- First gear on the small motors that drive a cleaning robot's wheels and side brushes.
- Shaft: 2 mm, knurled. It ends 8.2 mm from the motor's face in the wheel drive and 6.7 mm in the brush drive. The first 2 mm are taken by a housing wall.
- Mating gear: acetal, 44 teeth, module 0.5, 20 degrees, profile shift -0.3, 3 mm wide, 14 mm from the shaft. Its teeth lie 4.7 to 7.7 mm from the face in the wheel drive, 2.4 to 5.4 mm in the brush drive.
- Reduction wanted: about 3.7:1.
- Torque: 20 mN m at stall. Speed: up to 7,400 rpm.
- Greased, closed housing; quiet running matters.
- One part for all four of these motors in a machine: 120,000 a year.

A centre distance of 14 mm at module 0.5 means 56 teeth in all, so this gear has 12. That few would be undercut; a profile shift of +0.3, matching the wheel's -0.3, thickens their roots. Backlash is 0.1 mm.

It is injection moulded in PA6, because unlike plastics wear each other less than acetal on acetal. Teeth and bore lie in the same mould half, so they run true to each other.

At stall the tooth force is 20 / 3 = 6.7 N. Over 3 mm of width that gives about 15 MPa at the root.

The 1.97 mm bore presses onto the knurled shaft, leaves 1.5 mm of wall under the teeth, and has a chamfer at both ends, so it goes on either way round. At 4.5 mm long and pressed flush with the shaft's end, it covers the mating teeth in both drives and stays clear of the housing wall.

CAD program (CadQuery, mm):

```python
"""Pinion."""

import math
import cadquery as cq

LEAD_IN = 0.3
FINE = 0.5
SHIFT = 0.3
BACKLASH = 0.2
PINION_TEETH = 12
PINION_LENGTH = 4.5
BORE = 1.97


def polar(radius, degrees):
    return radius * math.cos(math.radians(degrees)), radius * math.sin(math.radians(degrees))


def teeth(module, count, shift):
    """Involute spur teeth, 20 degrees, with a tooth on +x."""
    pitch, pressure = module * count / 2, math.radians(20)
    base, tip, root = pitch * math.cos(pressure), pitch + module * (1 + shift), pitch - module * (1.25 - shift)
    radii = (root, (max(base, root) + tip) / 2, tip)
    rolls = [math.acos(min(base / r, 1)) for r in radii]
    halves = [
        math.degrees(
            (math.pi / 2 + 2 * shift * math.tan(pressure) - BACKLASH / 2) / count
            + math.tan(pressure) - pressure - math.tan(a) + a
        )
        for a in rolls
    ]
    step = 360 / count
    outline = cq.Workplane("XY").moveTo(*polar(root, -halves[0]))
    for k in range(count):
        middle = k * step
        rising, falling = (
            [polar(r, middle + way * half) for r, half in zip(radii, halves)] for way in (-1, 1)
        )
        if k:
            outline = outline.lineTo(*rising[0])
        outline = (
            outline.threePointArc(rising[1], rising[2])
            .lineTo(*falling[2])
            .threePointArc(falling[1], falling[0])
        )
    return outline.close()


pinion = (
    teeth(FINE, PINION_TEETH, SHIFT)
    .extrude(PINION_LENGTH)
    .faces(">Z")
    .workplane(origin=(0, 0, PINION_LENGTH))
    .hole(BORE)
)

# A chamfer at both mouths of the bore.
result = (
    pinion.faces("|Z")
    .edges(cq.selectors.BoxSelector((-BORE / 2, -BORE / 2, -1), (BORE / 2, BORE / 2, PINION_LENGTH + 1)))
    .chamfer(LEAD_IN)
)
```
